A truck driver sets a pallet down to within about 20 mm; the robot needs it within a few millimetres. Design the corner piece that brings it in. Two of this hand go on each stand, at opposite corners: 240 a year.

Datum: the corner of the guide's inner faces, 6 mm outside the pallet's corner, on a steel ledge. The pallet lies towards +x (long side) and -y (short side). The ledge reaches 66 mm towards -y and 74 mm towards +y; along x it is long enough. Both of these edges are bent down, at an outside radius of 10 mm.

Large sheets may overhang the pallet at 144 mm above the ledge, so stay well below that. A full pallet weighs up to 800 kg, and a quarter of it, 2 kN, may come down on one guide. Wood, steel and forks will scrape it.

The corner needs upright faces to hold the pallet and sloping ones above to lead it in, so I fold an angle with flared tops from 8 mm S235, and weld it to the ledge.

The legs are 125 mm along x and 62 mm along -y; the short one ends 4 mm inside the ledge's edge. Its last 6 mm stand over the edge's rounding, up to 2 mm clear, and the weld fills that gap. The upright faces are 62 mm high. Above them each flare is 34 mm long and leans out by 30°, which gains 17 mm. With the 6 mm of play it catches a pallet 23 mm off. The top is at 91 mm, well under the overhanging sheets.

On a 30° slope, 2 kN of weight presses with about 4 kN. A pallet 20 mm off first touches a flare 28 mm up the slope from its root. There that bends the long flare's root to some 90 MPa, and that of the short flare, 54 mm wide, to 194 MPa, under the 235 MPa at which S235 yields. The short flare sets the thickness: in 5 mm sheet it would see 472 MPa, and at about 350 MPa it folds back. Near the corner, each leg stands on edge behind the other and backs it; the long leg's free end is to be tested. The flares are separate at the corner, so they fold without a seam.

The model, in FreeCAD:

```python
"""Right pallet guide."""

import math
import FreeCAD as App
import Part
from FreeCAD import Vector

RIGHT = Vector(1, 0, 0)
BACK = Vector(0, 1, 0)
UP = Vector(0, 0, 1)
GUIDE_T = 8  # in 5 mm the short flare would fold back under a pallet
GUIDE_LEGS, GUIDE_HEIGHT, GUIDE_FLARE, GUIDE_ANGLE = (125, 62), 62, 34, 30


def across(axis, at, p):
    """A point on the plane square to an axis. Its coordinates are (y, z) for X, (x, z) for Y and (x, y) for Z."""
    return {"X": Vector(at, p.x, p.y), "Y": Vector(p.x, at, p.y), "Z": Vector(p.x, p.y, at)}[axis]


ALONG = {"X": RIGHT, "Y": BACK, "Z": UP}


def bent(axis, lo, hi, face, t):
    """A strip of sheet, bent at an inside radius of one thickness. face: the start, sharp corner and end of one side; the metal lies to its left."""
    start, corner, end = [Vector(*p) for p in face]
    d1, d2 = (corner - start).normalize(), (end - corner).normalize()
    m, n = Vector(-d1.y, d1.x, 0), Vector(-d2.y, d2.x, 0)
    middle = (m + n).normalize()

    # The face is on the outside of a bend to the left
    side, r = (1, 2 * t) if m.cross(n).z > 0 else (-1, t)
    setback = r * math.tan(m.getAngle(n) / 2)
    bend_start, bend_end = corner - d1 * setback, corner + d2 * setback
    centre = bend_start + m * (side * r)
    near = [start, bend_start, centre - middle * (side * r), bend_end, end]
    far = [p + normal * t for p, normal in zip(near, [m, m, middle, n, n])]

    a, b, c, d, e = [across(axis, lo, p) for p in near]
    f, g, h, i, j = [across(axis, lo, p) for p in far]
    section = [
        Part.LineSegment(a, b),
        Part.Arc(b, c, d),
        Part.LineSegment(d, e),
        Part.LineSegment(e, j),
        Part.LineSegment(j, i),
        Part.Arc(i, h, g),
        Part.LineSegment(g, f),
        Part.LineSegment(f, a),
    ]
    wire = Part.Wire([s.toShape() for s in section])
    return Part.Face(wire).extrude(ALONG[axis] * (hi - lo))


def make_left_pallet_guide():
    """The corner of its inner faces lies at the origin, 6 mm outside the pallet's corner, with the pallet toward +x and +y."""
    (long, short), t, h = GUIDE_LEGS, GUIDE_T, GUIDE_HEIGHT
    out, up = GUIDE_FLARE * math.sin(math.radians(GUIDE_ANGLE)), GUIDE_FLARE * math.cos(math.radians(GUIDE_ANGLE))
    guide = bent("Z", 0, h - t, [(long, 0), (0, 0), (0, short)], t)
    guide = guide.fuse(bent("X", t, long, [(0, 0), (0, h), (-out, h + up)], t))
    guide = guide.fuse(bent("Y", t, short, [(0, 0), (0, h), (-out, h + up)], t))
    return guide.removeSplitter()


def make_right_pallet_guide():
    return make_left_pallet_guide().mirror(Vector(0, 0, 0), BACK)


result = make_right_pallet_guide()
Part.show(result)
```
